We need 1,500 brackets a year to hold an M12 x 1.25 stop bolt beside the housing of an air slide. Measure depth from the housing's base and distance outward from the floor of its seat. The seat is a slot 13.2 mm wide and 1.5 mm deep that ends at depth 29, with M6 threads at depths 8 and 22, 8.5 mm deep. The bolt lies at depth 38.5, 12 mm out, square to the slot, and takes blows of 1,200 N. Beyond depth 29.5 a moving table passes 1 mm out from the seat's floor. The bolt's soft tip, 10 mm across and 11.5 mm when squeezed, must be able to draw back until 2 mm of it stands out. The whole slide is 50 mm deep.

The blow acts 23.5 mm below the middle of the two screws: 1,200 × 23.5 = 28 N m. Screw friction takes part of it and the slot's walls the rest, so both flanks are milled in one set-up, to 13 mm. The 0.2 mm of play is taken up by leaning the block forward while it is tightened.

I mill it to 13 x 24 x 48 mm from thicker 6061-T6 flat bar, and anodise it. Past the slot's end its inner face steps back 1.5 mm, which leaves 0.5 mm to the table.

The M6 heads are sunk 11 mm, so 20 mm screws reach 7 mm into the housing. At the lower screw, with the counterbore taken off, the blow bends the section to 45 MPa.

A 13 mm recess, 2.5 mm deep, gives the drawn-back tip room to bulge. It leaves 10.5 mm of thread for the bolt.

The model, in CadQuery:

```python
"""Adjuster block. Origin: on the face in the body's seat, in the middle of its thickness, at depth 50.

z runs toward the housing's base, so z = 50 - depth; outward is -y, and the blow runs along +x.
"""

import cadquery as cq

STOP_D = 12
CLEAR = {2.5: 2.9, 5: 5.5, 6: 6.6}
CBORE = {5: 9.5, 6: 11}
LEAD = 0.3  # lead-in chamfer
PORT_FACE = -38
SHOULDER_Z = 21
SEAT_DEPTH = 1.5
BLOCK_T = 13
BLOCK_W = 24
BLOCK_Z0 = 1
BLOCK_Z1 = 49
SEAT_Y = PORT_FACE + SEAT_DEPTH
BLOCK_SCREW_Z, BLOCK_SINK = (28, 42), 11
STOP_Y = -48.5
STOP_Z = 11.5
STOP_ROOM, STOP_ROOM_DEPTH = 13, 2.5  # the backed-off bumper bulges clear of the block's thread


result = (
    cq.Workplane("YZ")
    # it fills the seat to its lower end, and stands back from the table below it
    .polyline([
        (-BLOCK_W, BLOCK_Z0),
        (-SEAT_DEPTH, BLOCK_Z0),
        (-SEAT_DEPTH, SHOULDER_Z),
        (0, SHOULDER_Z),
        (0, BLOCK_Z1),
        (-BLOCK_W, BLOCK_Z1),
    ])
    .close()
    .extrude(BLOCK_T / 2, both=True)
    # the seats of the socket cap screws
    .copyWorkplane(cq.Workplane("XZ", origin=(0, -BLOCK_W, 0)))
    .pushPoints([(0, z) for z in BLOCK_SCREW_Z])
    .cboreHole(CLEAR[6], CBORE[6], BLOCK_SINK)
    # the stop's thread, with the bumper's room at its -x end and the lead-in at its +x end
    .copyWorkplane(cq.Workplane("ZY", origin=(-BLOCK_T / 2, 0, 0)))
    .pushPoints([(STOP_Z, STOP_Y - SEAT_Y)])
    .cboreHole(STOP_D, STOP_ROOM, STOP_ROOM_DEPTH)
    .faces(">X")
    .edges("%CIRCLE")
    .chamfer(LEAD)
)
```
